A 37.5 g flying toy lands on six feet, often tilted, on wood and tiles. Design the foot. Heights are from the floor.

- The hull offers a flat round seat, 5.2 mm across, facing down at 3.1 mm.
- A 2.4 mm hole runs up through that seat, which is 1.5 mm thick.
- Above the hole there is room 3.8 mm across, up to the motor at 7.7 mm. The motor's two thin leads loop down into it, to about 5.3 mm at one edge.
- One foot may carry the whole weight, 0.37 N, when the craft tips.
- It must not mark floors or drop out in flight, and should go in by hand on the assembly line.
- Yearly need: 600,000.

A soft foot spares both floor and hull, and softness can also do the fastening. I mould it in TPE as one round piece with no separate fixing.

The 5 mm body ends in a dome of 2.5 mm radius, so it meets the floor the same way when the craft lands tilted. Its flat shoulder bears on the seat at 3.1 mm. A 2.4 mm stem fills the hole, and above it a 3 mm bead overlaps the edge by 0.3 mm all round. The tip narrows to 1.9 mm to find the hole, and the bead squeezes through under a thumb.

The top ends at 5.5 mm, 2.2 mm below the motor. The leads run close to its narrow tip and may rest on it. The same softness lets the bead strip out of a plain two-plate mould, without slides.

The model, in CadQuery:

```python
"""Foot."""

import math

import cadquery as cq

FOOT_D = 5
FOOT_H = 3.1
FOOT_STEM_D = 2.4
FOOT_BEAD_D = 3
FOOT_GRIP = 1.5

r, stem, bead_z = FOOT_D / 2, FOOT_STEM_D / 2, FOOT_H + FOOT_GRIP
foot = (
    cq.Workplane("XZ")
    .moveTo(0, 0)
    .threePointArc((r * math.sqrt(0.5), r - r * math.sqrt(0.5)), (r, r))
    .lineTo(r, FOOT_H)
    .lineTo(stem, FOOT_H)
    .lineTo(stem, bead_z)
    .lineTo(FOOT_BEAD_D / 2, bead_z)
    .lineTo(FOOT_BEAD_D / 2, bead_z + 0.3)
    .lineTo(stem - 0.25, bead_z + 0.9)
    .lineTo(0, bead_z + 0.9)
    .close()
    .revolve(360, (0, 0, 0), (0, 1, 0))
)

result = foot
```
